This part covers a stepper motor and its gears on a telescope mount, and carries two cable sockets. Datum: the motor's axis at its front face; z toward its back, y toward the gears.

- Motor: 42 mm square, 28 mm deep. A plug at y 14 stands 8.5 mm off its back.
- Gears: radius 13.6 mm at (−20.5, 28.1) and 13.2 mm at (2.1, 15.2). Beside the motor, they and their shafts reach no higher than z −10.5.
- The mount's housing ends at z −27.5; the cover stops short of it.
- Two bracket tabs, outer faces at x ±23.3, have M3 threads along x at y −28, z 8.
- Two DIN sockets on the back: 15 mm body, 15 mm deep, flange 31 × 19 mm, screws 22 mm apart.
- A 30 N tug on a cable, 13 mm behind the sockets, must not shift the cover on to the gears.
- Dew, −10 to 40 °C; 4,000 a year.

Two screws on one line hold this cover, so a tug on a cable would rock it about them with 30 × 53 = 1,600 N mm. Two ribs inside, at x ±11, are notched for the motor's back edge. One face of the notch stops the cover rocking inward and the other outward, with 0.2 mm of play.

It is moulded in ABS. A box, 52 × 62.5 mm at the rim and 75 mm deep, has 2 mm walls and 1° of draft. The gears need far less depth, so beside the box a hood only 20 mm deep covers them, with 1.6 mm walls. Slide pins form the two 3.4 mm screw holes.

The sockets sit side by side in the back wall, 19.6 mm apart. Their flanges are turned by 55°, since lengthwise they would overlap. Each has a 15.3 mm hole and two bosses for its screws. Behind them 5.5 mm remains to the motor. The ribs are 1.5 mm thick, thinner than the wall, against sink marks.

The model, in CadQuery:

```python
"""RA motor cover. The motor's axis is at x -26.5, y 9 here, and its front face at z 65.5; x, y and z point as in the brief."""

import math
import cadquery as cq


def sin(degrees):
    return math.sin(math.radians(degrees))


def cos(degrees):
    return math.cos(math.radians(degrees))


def tan(degrees):
    return math.tan(math.radians(degrees))


def polar(radius, degrees, centre=(0, 0)):
    return centre[0] + radius * cos(degrees), centre[1] + radius * sin(degrees)


def rectangle(x0, y0, x1, y1, radius):
    return [(x0, y0, radius), (x1, y0, radius), (x1, y1, radius), (x0, y1, radius)]


DRAFT = 1
MOTOR_SIDE = 42
MOTOR_LENGTH = 28
RA_MOTOR = (-26.5, 9)
RA_MOTOR_FACE = 65.5
COVER_WALL, RA_COVER_RIM, RA_COVER_FACE, HOOD_FACE, TAB_SCREW = 2, 39, 114, 59, (-19, 73.5)
COVER_RIBS, RIB_THICK, RIB_LEDGE, RIB_LAP, RIB_PLAY = 11, 1.5, 3, 3, 0.2  # two ribs in the RA cover sit on the motor's back edge, so that it can't rock on its screws
RA_BOX = rectangle(-52.5, -28.5, -0.5, 34, 5)
RA_HOOD = [(-65.5, 20, 4), (-54, 14, 4), (-8, 14, 3), (-8, 35, 10), (-36, 55, 18), (-64.5, 52, 13)]
RA_SOCKETS, SOCKET_TURN = [(-36.3, -13), (-16.7, -13)], 55
SOCKET_HOLE = 15.3
SOCKET_EARS = 11
SOCKET_PILOT = 1.9
SOCKET_BOSS = 9


def directions(corners):
    """Each corner (x, y, radius) of an outline as its point, its radius and the directions in which the outline comes and goes."""
    points = [cq.Vector(x, y) for x, y, _ in corners]
    for i, here in enumerate(points):
        come = (here - points[i - 1]).normalized()
        go = (points[(i + 1) % len(points)] - here).normalized()
        yield here, corners[i][2], come, go


def inset(corners, distance):
    """An anticlockwise outline moved inward."""
    moved = []
    for here, radius, come, go in directions(corners):
        place = here + cq.Vector(0, 0, 1).cross(come + go) * (distance / (1 + come.dot(go)))
        moved.append((place.x, place.y, radius - distance))
    return moved


def outline(corners, level):
    """The wire round an outline with rounded corners."""
    bends = []
    for here, radius, come, go in directions(corners):
        reach = radius * math.tan(come.getAngle(go) / 2)
        bends.append((here - come * reach, here + go * reach))
    path = cq.Workplane("XY", origin=(0, 0, level)).moveTo(bends[-1][1].x, bends[-1][1].y)
    for start, end in bends:
        path = path.lineTo(start.x, start.y).tangentArcPoint((end.x, end.y), relative=False)
    return path.close().val()


def block(corners, start, end, edge):
    """A drafted body whose far edge is rounded."""
    far = inset(corners, (end - start) * tan(DRAFT))
    body = cq.Solid.makeLoft([outline(corners, start), outline(far, end)], True)
    return cq.Workplane(obj=body).faces(">Z").edges().fillet(edge)


def room(corners, start, end, edge, wall=COVER_WALL):
    """What is taken out of such a body to leave its wall."""
    return block(inset(corners, wall), start, end - wall, edge)


def post(at, d, start, end):
    """A round boss or hole from one level down to another, narrowing by the draft."""
    height = start - end
    return cq.Solid.makeCone(d / 2, d / 2 - height * tan(DRAFT), height, cq.Vector(*at, start), cq.Vector(0, 0, -1))


def cover_rib():
    """Notched for the motor's back edge; a ramp leads the motor in."""
    edge, back = RA_MOTOR[1] + MOTOR_SIDE / 2, RA_MOTOR_FACE + MOTOR_LENGTH
    notch = [(-RIB_LEDGE, 0), (-RIB_LEDGE, -3 * RIB_LAP), (COVER_WALL, -3 * RIB_LAP), (RIB_PLAY + RIB_LAP * tan(DRAFT), -RIB_LAP), (RIB_PLAY, 0)]
    top, width = RA_COVER_FACE - COVER_WALL / 2, RIB_LEDGE + COVER_WALL
    height = top - (back - 3 * RIB_LAP)
    narrowing = 2 * height * tan(DRAFT / 2)
    rib = (
        cq.Workplane("XY", origin=(0, edge + (COVER_WALL - RIB_LEDGE) / 2, top))
        .rect(RIB_THICK, width)
        .workplane(offset=-height)
        .rect(RIB_THICK - narrowing, width - narrowing)
        .loft(ruled=True)
    )
    return rib.cut(cq.Workplane("YZ", origin=(0, edge, back)).polyline(notch).close().extrude(RIB_THICK, both=True))


part = (
    block(RA_BOX, RA_COVER_RIM, RA_COVER_FACE, 2.5)
    .union(block(RA_HOOD, RA_COVER_RIM, HOOD_FACE, 2.4))
    .cut(room(RA_BOX, RA_COVER_RIM, RA_COVER_FACE, 0.8))
    .cut(room(RA_HOOD, RA_COVER_RIM, HOOD_FACE, 0.5, 1.6))
)

# The hole and the two screw bosses of each flanged DIN socket
for socket in RA_SOCKETS:
    for side in (-1, 1):
        ear = polar(side * SOCKET_EARS, SOCKET_TURN, socket)
        part = part.union(post(ear, 5.6, RA_COVER_FACE - 1, RA_COVER_FACE - SOCKET_BOSS))
        part = part.cut(post(ear, SOCKET_PILOT, RA_COVER_FACE + 0.2, RA_COVER_FACE - SOCKET_BOSS - 0.2))
part = part.cut(
    cq.Workplane("XY", origin=(0, 0, RA_COVER_FACE + 1))
    .pushPoints(RA_SOCKETS)
    .circle(SOCKET_HOLE / 2)
    .extrude(-COVER_WALL - 1.2)
)

# The tab screws' holes, through both sides
part = part.cut(cq.Workplane("YZ", origin=(RA_MOTOR[0], *TAB_SCREW)).circle(3.4 / 2).extrude(28, both=True))

for side in (-1, 1):
    part = part.union(cover_rib().translate((RA_MOTOR[0] + side * COVER_RIBS, 0, 0)))

result = part
```
